On each outer side of our two-pole breaker, the trip shaft ends in an open port. Please design a filler that closes the room round the shaft's end.

The port is a round recess in the glass-filled nylon case, 10 mm across and 2 mm deep. Through the middle of its floor comes the shaft's flat blade, 1.6 x 3.6 mm, which ends 0.2 mm below the side of the case. The blade turns at every trip and the filler must never touch it. The floor also has a ring groove, 5.6 to 8.8 mm in diameter and 0.5 mm deep, which is free for any moulding mark.

Other devices stand against this side, so nothing may project. The filler carries no load, but it is part of the enclosure and needs flame class V0. Indoor use; 400,000 a year.

The filler has to close a shallow port and leave a turning blade alone. The blade stops only 0.2 mm below the surface, so a closed cap would have no more than 0.2 mm of skin over it. I therefore make a ring.

Its bore is 5.5 mm. The blade measures 3.9 mm across its corners, which leaves about 0.8 mm all round at any angle. The outside is 9.94 mm, so a glue line of 0.03 mm remains in the 10 mm port. At 2 mm thick the ring ends flush with the case.

It is injection moulded in PA6-GF30 V0, the same family as the case, so both expand alike and the flame class is kept. The gate goes on the hidden back, over the ring groove, where its stub cannot hold the plug off the floor. The back edge is chamfered 0.2 x 0.3 mm to lead the ring into the port.

CAD program (FreeCAD, mm):

```python
"""Side plug."""

import FreeCAD as App
import Part
from FreeCAD import Vector

GLUE_GAP = 0.03
PORT_D, PORT_DEPTH = 10, 2
PLUG_CHAMFER = 0.3


def spun(profile):
    """A round piece from its (radius, height) corners."""
    points = [Vector(r, 0, z) for r, z in profile]
    face = Part.Face(Part.makePolygon(points + points[:1]))
    return face.revolve(Vector(0, 0, 0), Vector(0, 0, 1), 360)


bore, rim = 2.75, PORT_D / 2 - GLUE_GAP

result = spun([(bore, 0), (rim - 0.2, 0), (rim, PLUG_CHAMFER), (rim, PORT_DEPTH), (bore, PORT_DEPTH)])
Part.show(result)
```
